- This is the outer skin of the first-opening leaf of a double door, in front of 400 V panels. It carries the lock, hinges and an insulated lining.
- Datum: middle of its half of the opening, on the wall's front face; x to the right, z up.
- Half opening: 1330 wide, 2224 high. The other leaf stops 3 short of the joint at x −665.
- Hinge axis at x 663.5, 9 in front of the wall. Four hinges at z −872, 8, 680 and 873; their 2.5 mm flags stand in the gap between leaf and post.
- Lock body 84 x 132, centred at x −577, z 0; its front flange is 100 x 168.
- A 12 mm foam seal has its face 26 behind the wall face and wants squeezing by a third.
- Swings 100°. Rain, dust, sun.
- 200 a year.

The leaf has to stay flat enough to seal along more than 2 m, yet hang on four hinges without being heavy. I cut it from 2 mm DC01 and fold all four edges back into a tray 30 mm deep. The edges stiffen the sheet and also press the seal: 30 − 26 = 4 mm, the third that it wants.

The face is 1324 x 2212. That leaves 3 mm at the sides, just enough for a 2.5 mm hinge flag, and 6 mm at top and bottom for sag and dirt. It weighs about 49 kg bare.

The lock's window is 84.5 x 132.5 with 8 mm corners, a quarter of a millimetre round the body, and the flange hides its edge. No other holes pierce the face. Folding alone would leave the tray's four corners open: a slit 4 mm wide between the ends of the folds would let rain and dust past the seal into the hollow of the leaf and on to the panels. So I weld a 30 mm length of 5 mm square steel bar into each corner. It fills the 5 mm notch over the full depth, where a strip of 2 mm sheet would leave the front of the notch open. Dressed to the folds' outside radius of 5 mm, it stands no further out than they do, so it clears the post, and its end presses the seal by the same 4 mm. Laser and press brake suit this size without a die. The leaf is painted once its corners are closed and its fittings are welded on.

CAD program (CadQuery, mm):

```python
"""LV active leaf."""

import cadquery as cq

CHANNEL_H = 126
FLOOR_T = 4
FLOOR = CHANNEL_H + FLOOR_T
SKIN = 2
BEND = 3
HEAD = 2354  # top of the door opening
DOUBLE_BAY = (740, 3400)  # start and end of the double door's opening, along the wall
DOUBLE_W = DOUBLE_BAY[1] - DOUBLE_BAY[0]
GAP = 3
SILL_GAP = 6
LEAF_D = 30
TALL_H = HEAD - FLOOR
LOCK_IN = 85
POCKET_W = 76
POCKET_H = 124
LOCK_CUTOUT = (POCKET_W + 8.5, POCKET_H + 8.5, 8)


def channel(plane, width, length):
    """A sheet with two opposite edges folded inward, centred along its length."""
    half, bend = width / 2, BEND + SKIN
    return (
        cq.Workplane(plane)
        .moveTo(-half, LEAF_D)
        .lineTo(-half, bend)
        .tangentArcPoint((bend, -bend))
        .lineTo(half - bend, 0)
        .tangentArcPoint((bend, bend))
        .lineTo(half, LEAF_D)
        .lineTo(half - SKIN, LEAF_D)
        .lineTo(half - SKIN, bend)
        .tangentArcPoint((-BEND, -BEND))
        .lineTo(bend - half, SKIN)
        .tangentArcPoint((-BEND, BEND))
        .lineTo(SKIN - half, LEAF_D)
        .close()
        .extrude(length / 2, both=True)
    )


def corner():
    """A square bar that fills the lower right corner between two folds, welded in and dressed to their outside radius."""
    bend = BEND + SKIN
    return (
        cq.Workplane("XY")
        .moveTo(0, LEAF_D)
        .lineTo(bend, LEAF_D)
        .lineTo(bend, bend)
        .tangentArcPoint((-bend, -bend))
        .close()
        .revolve(90, (0, 0, 0), (0, 1, 0))
    )


def pan(w, h):
    """A rectangular tray that faces the front, with its folds inward and its corners closed."""
    bend = BEND + SKIN
    bar = corner().translate((w / 2 - bend, 0, bend - h / 2))
    bars = bar.mirror("XY", union=True).mirror("YZ", union=True)
    return channel("XY", w, h - 2 * bend).union(channel("ZY", h, w - 2 * bend)).union(bars)


def free_edge(bay, hand, inset):
    """X of a place at some distance from a leaf's free edge. hand is 1 with the hinges on the right."""
    return -hand * (bay / 2 - GAP - inset)


bay = DOUBLE_W / 2
high = TALL_H
hand = 1

lock = (
    cq.Workplane("XZ")
    .center(free_edge(bay, hand, LOCK_IN), 0)
    .rect(*LOCK_CUTOUT[:2])
    .extrude(-SKIN)
    .edges("|Y")
    .fillet(LOCK_CUTOUT[2])
)

result = pan(bay - 2 * GAP, high - 2 * SILL_GAP).cut(lock)
```
